A 2 m survey vehicle needs a propeller for 3 knots all day and 5 knots at most.

Duty
- 64 N at 5 knots near 1,130 rpm; thrust up to 100 N.
- Shaft torque 2.6 N·m, peak 5, both ways.
- Ahead is right-handed, seen from aft.

Interfaces, from the shaft's front shoulder, x aft, mm
- Seat 12 across, ending at x 25.5 in a second shoulder; then an M8 thread to 41.5.
- Cross pin, 4 × 24, at x 4, fitted first.
- Washer 21 × 4 and M8 locknut, 9.2 high, must not stand out behind.
- The hull ends at x −1.5 with radius 31.

Limits
- Stay inside the hull's 230 diameter, so that it can't strike the ground first.
- Sea water, weed, sand. 15 a year.

Twisted blades at 15 a year suit sintered PA12: no mould, no corrosion, and cheap to replace. It is painted and balanced.

Diameter is 188, 21 inside the hull's line all round. With a constant pitch of 190 it would advance 3.58 m/s at 1,130 rpm; the vehicle makes 2.57, a slip of 28%. Two blades leave few places for weed to catch.

At 100 N each blade takes 50 N, centred about 39 outside the hub. With its share of the torque that bends the root, about 36 × 11, to some 6 MPa, low for nylon. The blades thin from there to 1.6 at the tip.

The hub tapers from radius 28 to 24. A slot in its front face slides over the cross pin and carries the torque. The hub's seat ends level with the shaft's second shoulder, so the washer lands on steel and the nut can't crush the nylon. A 22 counterbore hides both.

The part in CadQuery (millimetres):

```python
"""Propeller. Two blades of constant pitch, right-handed. Its washer lands on the shaft's shoulder, so the nut can't crush the hub.
In the finished part x runs aft from the shaft's second shoulder, which is x 25.5 in the brief; the constants in x count from the vehicle's nose."""

import math
import cadquery as cq

LENGTH = 2000
PROP_X, PROP_D, HUB_X, HUB_RS = 1984, 188, 1958.5, (28, 24)
PROP_PITCH = 190  # 3 knots at 680 rpm; 5 knots at 1130 rpm, with 64 N and 2.2 N m
BLADE_ROWS = [(18, 30, 12), (30, 37, 11), (45, 52, 8.5), (60, 60, 6.5), (75, 56, 4.8), (85, 44, 3.7), (91, 28, 2.6), (PROP_D / 2, 9, 1.6)]  # radius, chord, thickness
MAIN_BEARING = (12, 32, 10)
PROP_SEAT_END = 1984
DRIVE_PIN = (4, 24)
DRIVE_PIN_X = 1962.5


def foil(chord, thickness, lead, edge, plane):
    """A NACA four-digit section with a blunt trailing edge; its nose lies lead ahead of the origin."""
    spots = [0.02, 0.07, 0.16, 0.3, 0.5, 0.75, 1]
    upper = [(chord * u - lead, 5 * (thickness - 0.3 * edge) * (0.2969 * u ** 0.5 - 0.126 * u - 0.3516 * u ** 2 + 0.2843 * u ** 3 - 0.1036 * u ** 4) + edge * u / 2) for u in spots]
    lower = [(x, -y) for x, y in upper]
    return cq.Workplane(plane).spline([*upper[::-1], (-lead, 0), *lower]).close().val()


JOURNAL_R = MAIN_BEARING[0] / 2

sections = []
for r, chord, thickness in BLADE_ROWS:
    angle = math.atan2(PROP_PITCH, 2 * math.pi * r)
    plane = cq.Plane(origin=(0, 0, r), xDir=(math.sin(angle), -math.cos(angle), 0), normal=(0, 0, 1))
    sections.append(foil(chord, thickness, chord / 2, 0.9, plane))
blade = cq.Workplane(obj=cq.Solid.makeLoft(sections))

hub = (
    cq.Workplane("XY", origin=(-PROP_X, 0, 0))
    .polyline([(HUB_X, JOURNAL_R + 0.1), (HUB_X, HUB_RS[0]), (LENGTH, HUB_RS[1]), (LENGTH, 11), (PROP_SEAT_END, 11), (PROP_SEAT_END, JOURNAL_R + 0.1)])
    .close()
    .revolve(360, (0, 0, 0), (1, 0, 0))
    .faces("<X").edges(cq.selectors.RadiusNthSelector(-1)).fillet(1)
    .faces(">X").edges(cq.selectors.RadiusNthSelector(-1)).fillet(5)
)

pin_slot = (
    cq.Workplane("XZ", origin=(DRIVE_PIN_X - PROP_X - 4, 0, 0))
    .slot2D(8 + DRIVE_PIN[0] + 0.2, DRIVE_PIN[0] + 0.2)
    .extrude(DRIVE_PIN[1] / 2 + 0.5, both=True)
)

result = (
    hub
    .union(blade)
    .union(blade.rotate((0, 0, 0), (1, 0, 0), 180))
    .cut(pin_slot)
)
```
